We need a double gear for the reduction of a seabed crawler's track drive, used in two successive stages on each side: four per crawler, 20 a year. It runs in sea water with some silt, at up to 1,150 rpm, and passes on up to 0.81 N m, which includes the losses of the stages after it.

It turns on a fixed 6 mm stainless pin between two bosses 27.6 mm apart; take 0 as 0.3 mm from the first boss. A 17-tooth pinion drives it from 35 mm away, with teeth covering 0 to 12 mm. It drives a 39-tooth wheel 35 mm away on the other side, whose teeth lie between 14 and 26 mm. All teeth are module 1.25 at 20 degrees; pinions are shifted out by 0.3 modules, wheels in by as much. Each stage reduces by 39 to 17. Polymer bushes of 6 x 8 x 10 mm are in stock.

Wheel and pinion in one piece need no joint between them. Sintered PA12 suits this: it runs wet, is almost equally sound in all directions, and needs no tooling for 20 a year.

The wheel has 39 teeth, 12 mm wide. The pinion has 17, 15 mm wide, so it covers the next wheel with room at both sides. Its teeth carry 0.81 / 0.0106 = 76 N, which is about 76 / (12 x 1.25 x 0.35) = 14.5 MPa at the root. The whole is 27 mm long and leaves 0.6 mm of end play.

A bush is pressed into each end, with 0.05 mm of interference in a reamed bore. A narrower land between the bores keeps the bushes apart. The wheel is recessed by 8 mm on its free face, which leaves a 4 mm web and a rim of about 4 mm under the teeth.

CAD program (build123d, mm):

```python
"""Compound gear."""

import functools
import math
from build123d import *

LEFT, RIGHT = SIDES = (-1, 1)
UP = (0, 0, 1)
PRESS = 0.05
WEB = 4
MODULE, PINION_Z, WHEEL_Z, SHIFT, BACKLASH = 1.25, 17, 39, 0.3, 0.15  # the first three stages; pinions are shifted out and wheels in
WHEEL_FACE = 12
PINION_FACE = 15
WHEEL_RIM_R = 18.5
GEAR_L = WHEEL_FACE + PINION_FACE
PIN_D = 6
BUSH_D = 8
BUSH_L = 10
BOSS_R = 7


def polar(r, angle, centre=(0, 0)):
    return centre[0] + r * math.cos(math.radians(angle)), centre[1] + r * math.sin(math.radians(angle))


def outline(*points, mode=Mode.ADD):
    return Polygon(*points, align=None, mode=mode)


def turned(*profile):
    """The half section (r, z) of a round piece."""
    with BuildSketch(Plane.XZ) as section:
        outline(*profile)
    return section.sketch


@functools.cache
def gear_outline(module, teeth, shift):
    """Involute spur teeth at 20 degrees, the first one on +x."""
    pitch_r, pressure = module * teeth / 2, math.radians(20)
    base_r, root_r, tip_r = pitch_r * math.cos(pressure), pitch_r + (shift - 1.25) * module, pitch_r + (shift + 1) * module
    thickness = module * (math.pi / 2 + 2 * shift * math.tan(pressure)) - BACKLASH

    def half_tooth(r):
        roll = math.acos(min(base_r / r, 1))
        return math.degrees(thickness / (2 * pitch_r) + math.tan(pressure) - pressure - math.tan(roll) + roll)

    start = max(base_r, root_r)
    radii = [start + (tip_r - start) * k / 4 for k in range(5)]
    with BuildSketch() as gear:
        with BuildLine():
            for k in range(teeth):
                a, step = 360 * k / teeth, 360 / teeth
                for s in SIDES:
                    Spline(*[polar(r, a + s * half_tooth(r)) for r in radii])
                    if start - root_r > 0.1:
                        Line(polar(root_r, a + s * half_tooth(start)), polar(start, a + s * half_tooth(start)))
                foot = root_r if start - root_r > 0.1 else start
                ThreePointArc(polar(tip_r, a - half_tooth(tip_r)), polar(tip_r, a), polar(tip_r, a + half_tooth(tip_r)))
                ThreePointArc(polar(foot, a + half_tooth(start)), polar(foot, a + step / 2), polar(foot, a + step - half_tooth(start)))
        make_face()
    return gear.sketch


module = MODULE
teeth = PINION_Z
length = GEAR_L

with BuildPart() as gear:
    extrude(gear_outline(MODULE, WHEEL_Z, -SHIFT), WHEEL_FACE, dir=UP)
    extrude(Pos(0, 0, WHEEL_FACE) * gear_outline(module, teeth, SHIFT), length - WHEEL_FACE, dir=UP)
    revolve(turned((BOSS_R, 0), (WHEEL_RIM_R, 0), (WHEEL_RIM_R, WHEEL_FACE - WEB), (BOSS_R + 1, WHEEL_FACE - WEB)), Axis.Z, mode=Mode.SUBTRACT)
    seat = (BUSH_D - PRESS) / 2
    half = [(0, 0), (BUSH_D / 2 + 0.4, 0), (seat, 0.4), (seat, BUSH_L + 1), (PIN_D / 2 + 0.5, BUSH_L + 1.3)]  # a land keeps the bushes apart
    revolve(turned(*half, *[(r, length - z) for r, z in half[::-1]]), Axis.Z, mode=Mode.SUBTRACT)

result = gear.part
```
